Where an encoder's lead leaves a motor's plastic cover, a small part has to close the opening, squeeze the seal and hold the lead in. Positions are from the lead's axis, in the plane of the cover's sloping face.

- Face: from 7.6 mm below to 6.4 mm above the lead, 28.5 mm wide at the bottom and 23 mm at the top. The lowest millimetre must stay free, next to a metal bracket.
- Seal: a grommet round the lead that stands 0.25 mm above the face and must be pressed level with it.
- Lead: 7 mm thick, square to the face.
- Two 2.2 mm tapping screws, 8.5 mm to either side; heads 4.2 mm across.
- A 50 N pull on the lead arrives from behind, through the grommet.
- It can be taken off for service. 20,000 a year.

Pull sets the thickness. Taken as a beam on its two screws, 17 mm apart, the plate sees 50 × 17 / 4 = 213 N mm. Beside the lead's hole only about 5.3 mm of width is left. At 1.8 mm thick that gives some 75 MPa, which glass-filled PBT bears for a short pull. Unfilled plastic would be marginal.

It is a flat moulding in the shape of the face: 28 mm wide at the bottom, 23 mm at the top and 12.8 mm high. It starts 1.2 mm above the face's lower edge, so it stays off the bracket. The flat inner side is also the parting face, and it presses the grommet level when the screws pull it home.

The lead's hole is 7.4 mm, enough to slide the plate along the jacket while the grommet does the sealing. The screw holes are 2.5 mm, so the threads bite only in the cover.

CAD program (FreeCAD, mm):

```python
"""Lead plate. The origin is on the lead's axis, in the cover's face; x points up the face, and z out of it."""

import FreeCAD as App
import Part
from FreeCAD import Vector
from math import atan, cos, degrees, radians, tan

CLEAR = {2: 2.4, 2.2: 2.5, 3: 3.4, 4: 4.5}  # clearance holes
DRAFT = 1  # mouldings
WEDGE_W = 29  # 1 mm behind the face's lower edge; tapers to 28.5 at that edge
WEDGE_TIP_W = 23
WEDGE_FACE = 14
LEAD_UP, PLATE_SCREW_SIDE, PLATE_T, PLATE_FROM = 7.6, 8.5, 1.8, 1.2
SIGNAL_D = 7


def slope(angle):
    return tan(radians(angle))


def outline(z, inset):
    """The plate's rounded outline at height z, moved inward by the inset."""
    radius = 0.8
    x0, y0 = PLATE_FROM - LEAD_UP, WEDGE_W / 2 - 0.5
    x1, y1 = WEDGE_FACE - LEAD_UP, WEDGE_TIP_W / 2
    flank = atan((y0 - y1) / (x1 - x0))
    a = degrees(flank)

    # corner centres, which stay in place as the outline narrows
    xl, xr = x0 + radius, x1 - radius
    yl = y0 - radius * tan(flank) - radius / cos(flank)
    yr = y1 + radius * tan(flank) - radius / cos(flank)
    corners = [
        (xr, yr, 0, 90 - a),
        (xl, yl, 90 - a, 180),
        (xl, -yl, 180, 270 + a),
        (xr, -yr, 270 + a, 360),
    ]
    arcs = [
        Part.makeCircle(radius - inset, Vector(x, y, z), Vector(0, 0, 1), start, end)
        for x, y, start, end in corners
    ]

    edges = []
    for arc, following in zip(arcs, [*arcs[1:], arcs[0]]):
        p = arc.valueAt(arc.LastParameter)
        q = following.valueAt(following.FirstParameter)
        edges += [arc, Part.makeLine(p, q)]
    return Part.Wire(edges)


def pin(d, height, draft, x=0, y=0):
    """A round core pin: d across at z = 0, narrowing upward."""
    return Part.makeCone(d / 2, d / 2 - height * slope(draft), height, Vector(x, y, 0))


PLATE_HOLES = [(0, PLATE_SCREW_SIDE), (0, -PLATE_SCREW_SIDE)]


def plate_holes():
    return [pin(SIGNAL_D + 0.4, PLATE_T, DRAFT), *[pin(CLEAR[2.2], PLATE_T, DRAFT, x, y) for x, y in PLATE_HOLES]]


plate = Part.makeLoft([outline(0, 0), outline(PLATE_T, PLATE_T * slope(2 * DRAFT))], True, True)
for hole in plate_holes():
    plate = plate.cut(hole)

result = plate
Part.show(result)
```
